A lifted exoskeleton foot should hang nearly level, yet tilt sideways easily on rough ground. Leaf springs do this, in stacks of eight, one stack on each side of each ankle. You design the single leaf; 64 are needed a year.

Datum: the middle of the clamped area, z up. The stack is clamped on a flat arm of the foot's yoke, under a bar 12 mm high and 22 wide, by two M3 screws 11 mm apart. The tilt axis is 13.5 mm above the datum. A tail on the ankle, 19 mm wide between the two stacks, lies against the leaves up to z 61.5. Its lower edge slants, and crosses the leaf's middle at z 49.6. It pushes one stack aside as the ankle tilts, up to 20°; there its lower edge then stands 12 mm aside, at z 44.

The hanging foot pulls with about 1.3 N·m and should droop less than 10°. Every step bends the leaves, in mud and water.

Deflection rules here, so the leaf must be thin. It reaches from z −6 to z 60, which gives 54 mm beyond the clamp and keeps the tip on the tail. At full tilt the tail presses 38.2 mm above the clamp and has moved 11.8 mm. Untapered, a 0.5 mm leaf would see 3 × 193,000 × 0.5 × 11.8 / (2 × 38.2²) = 1,170 MPa, and one of 1 mm twice that.

The width is 20 mm at the clamp and tapers to about 8 at the tip. This lowers the peak to about 1,050 MPa. That is still some 9% over the 965 MPa yield of full-hard 301, in which the leaf would take a set at full tilt. So the sheet is 301 rolled harder, ordered with a yield of at least 1,200 MPa, which is 14% above the peak. Life at full tilt is to be tested.

Eight leaves together give roughly 10 N/mm at the tail, so the hanging foot should droop 5 to 6°; that is to be tested.

Two 3.4 mm holes take the clamp's screws. The leaf stays flat: it is laser cut from sheet that is already hard, and needs no heat treatment. Stainless steel suits the mud.

The part in CadQuery (millimetres):

```python
"""Ankle leaf."""

import cadquery as cq

ANKLE_LEAF_TIP = 8
ANKLE_LEAF_T = 0.5  # sheet of 301 rolled to a yield of at least 1,200 MPa
ANKLE_LEAF_L = 66
LEAF_W = 20
LEAF_SCREWS = 5.5
CLAMP_H = 12


def leaf(length, thickness, tip_w=LEAF_W):
    """Clamped about its origin; it reaches up z and lies on y = 0."""
    root, top = CLAMP_H / 2 + 1, length - CLAMP_H / 2
    # tapered, for even stress; it would reach tip_w 1 mm above the top
    top_w = LEAF_W - (LEAF_W - tip_w) * (top - root) / (top + 1 - root)
    return (
        cq.Workplane("XZ")
        .polyline(
            [
                (-LEAF_W / 2, -CLAMP_H / 2),
                (LEAF_W / 2, -CLAMP_H / 2),
                (LEAF_W / 2, root),
                (top_w / 2, top),
                (-top_w / 2, top),
                (-LEAF_W / 2, root),
            ]
        )
        .close()
        .pushPoints([(-LEAF_SCREWS, 0), (LEAF_SCREWS, 0)])
        .circle(3.4 / 2)
        .extrude(-thickness)
    )


result = leaf(ANKLE_LEAF_L, ANKLE_LEAF_T, ANKLE_LEAF_TIP)
```
